You're designing the shaft that carries a camera housing at each end of a pan-tilt head and tilts both together. Positions run from the head's middle, left positive. Bearings with a 25 bore sit at 54 to 61 on both sides. A gear wheel and encoder ring, bore 25, fill −54 to −21; the gear takes a 6 mm key from −40 to −26. O-rings of 1.5 mm seal in 25.2 bores between 61.4 and 64.

Each camera housing hangs on an 8 mm plate at 66 to 74, which mustn't turn on the shaft, with an M20 × 1 nut 10 high outside it. Four 3 mm leads come from above, in pairs at 7 and 19, and must reach the housings, two to each. The drive gives 7 N m at peak, over 90 degrees each way. Someone may lean on a housing with 150 N at 165. Rain; 100 a year.

Leads inside and water outside settle it: a hollow shaft in stainless 303, which turns and mills easily and needs no coating that would upset the bearing fits.

The middle is 25 across to suit bearings and gear, with a 13 mm bore for the leads. They enter through a slot 8 wide and 26 long. The leads rub on its edges at every tilt, and sharp ones would cut into their sheaths, so the edges are rounded by 1 mm, inside and out. The ends step down to 20 at 66, so each plate is clamped between shoulder and nut. One flat, 9 mm from the axis, keeps it from turning. Bare metal wouldn't seal this joint: rain would creep past the shoulder and along the flat, which leaves 0.46 mm open under the nut's thread. So shoulder and seat are coated with neutral-cure silicone before the plate goes on, and the nut is tightened while it's wet. A plate that has been off is cleaned and coated anew.

Circlip grooves at −21 and 52.7 hold gear stack and shaft against the bearings. O-ring grooves sit at ±62.7.

The thinnest section is the thread's relief, 18.4 across, at 71.5. Leaning gives 150 × 93.5 = 14,000 N mm there, over 459 mm³, or 31 MPa. The key seat leaves 2.5 mm above the bore.

CAD program (FreeCAD, mm):

```python
"""Tilt shaft. z runs along it from the head's middle, positive to the left; x points up when the housings are level."""

import math
import FreeCAD as App
import Part
from FreeCAD import Vector

KEY_W = 6
KEY_SEAT = 3.5
KEY_SEAT_W = KEY_W - 0.02  # P9: the key is tapped in
CLIP_GROOVE = 1.3
ORING_GROOVE = 2
HEAD_X = 64
CHEEK_T = 10
CHEEK_X = HEAD_X - CHEEK_T
SHAFT_R, SHAFT_CLIP_R, SHAFT_BORE_R = 12.5, 11.95, 6.5  # middle, circlip grooves and bore
WHEEL_TOP = 33
WHEEL_KEY = (14, 28)
POD_X = (66, 165)
POD_PLATE_T = 8  # shoulder and seat are coated with silicone before the plate goes on
TILT_END, TILT_END_R, TILT_FLATS, TILT_RELIEF_R, TILT_SLOT, TILT_SLOT_W = 86, 10, 18, 9.2, (0, 26), 8
TILT_SLOT_EDGE_R = 1  # the leads rub on the slot's edges
TILT_SHAFT = [(SHAFT_BORE_R, -TILT_END, 0.5), (TILT_END_R, -TILT_END, 0.7), (TILT_END_R, -POD_X[0]), (SHAFT_R, -POD_X[0], 0.5), (SHAFT_R, POD_X[0], 0.5), (TILT_END_R, POD_X[0]), (TILT_END_R, TILT_END, 0.7),
              (SHAFT_BORE_R, TILT_END, 0.5)]
TILT_CLIPS, TILT_ORING_X, TILT_ORING_R = (WHEEL_TOP - CHEEK_X, CHEEK_X - CLIP_GROOVE), 62.7, 11.4


def chamfered(profile):
    """The corners of a turned profile of (r, z) or (r, z, chamfer)."""
    corners = []
    for before, p, after in zip(profile[-1:] + profile, profile, profile[1:] + profile[:1]):
        for q in (before, after) if len(p) > 2 else (None,):
            f = p[2] / math.dist(p[:2], q[:2]) if q else 0
            corners.append((p[0] + (q[0] - p[0]) * f, p[1] + (q[1] - p[1]) * f) if q else p)
    return corners


def band(r0, r1, z0, z1):
    """A plain ring or groove."""
    base, height = Vector(0, 0, min(z0, z1)), abs(z1 - z0)
    return Part.makeCylinder(r1, height, base).cut(Part.makeCylinder(r0, height, base))


def o_ring_groove(z):
    return z - ORING_GROOVE / 2, z + ORING_GROOVE / 2


def slot_on_shaft(span, width, floor):
    """The floor of a round-ended slot in a shaft along z; it opens toward +x."""
    r = width / 2
    low, high = span[0] + r, span[1] - r
    a, b = Vector(floor, r, low), Vector(floor, r, high)
    c, d = Vector(floor, -r, high), Vector(floor, -r, low)
    return Part.Face(Part.Wire([
        Part.LineSegment(a, b).toShape(),
        Part.Arc(b, Vector(floor, 0, span[1]), c).toShape(),
        Part.LineSegment(c, d).toShape(),
        Part.Arc(d, Vector(floor, 0, span[0]), a).toShape(),
    ]))


TILT_KEY = [z - CHEEK_X for z in WHEEL_KEY]
TILT_RELIEF = (POD_X[0] + POD_PLATE_T - 2.5, POD_X[0] + POD_PLATE_T - 0.5)

points = [Vector(-p[0], 0, p[1]) for p in chamfered(TILT_SHAFT)]  # begun opposite the slot, so that no seam crosses its rounded edges
shaft = Part.Face(Part.makePolygon(points + points[:1])).revolve(Vector(0, 0, 0), Vector(0, 0, 1), 360)
for z in TILT_CLIPS:
    shaft = shaft.cut(band(SHAFT_CLIP_R, 14, z, z + CLIP_GROOVE))
for way in (1, -1):
    shaft = shaft.cut(band(TILT_ORING_R, 14, *o_ring_groove(way * TILT_ORING_X)))
    shaft = shaft.cut(band(TILT_RELIEF_R, 14, way * TILT_RELIEF[0], way * TILT_RELIEF[1]))
    shaft = shaft.cut(Part.makeBox(4, 20, 30, Vector(TILT_FLATS / 2, -10, way * (POD_X[0] + 15) - 15)))
shaft = shaft.cut(slot_on_shaft(TILT_KEY, KEY_SEAT_W, SHAFT_R - KEY_SEAT).extrude(Vector(10, 0, 0)))
shaft = shaft.cut(slot_on_shaft(TILT_SLOT, TILT_SLOT_W, 0).extrude(Vector(15, 0, 0)))
slot_edges = [e for e in shaft.Edges
              if e.CenterOfMass.x > 1 and TILT_SLOT[0] - 1 < e.CenterOfMass.z < TILT_SLOT[1] + 1
              and max(e.BoundBox.YLength, e.BoundBox.ZLength) > 1]
shaft = shaft.makeFillet(TILT_SLOT_EDGE_R, slot_edges)  # round the slot, on the outside and in the bore

result = shaft
Part.show(result)
```
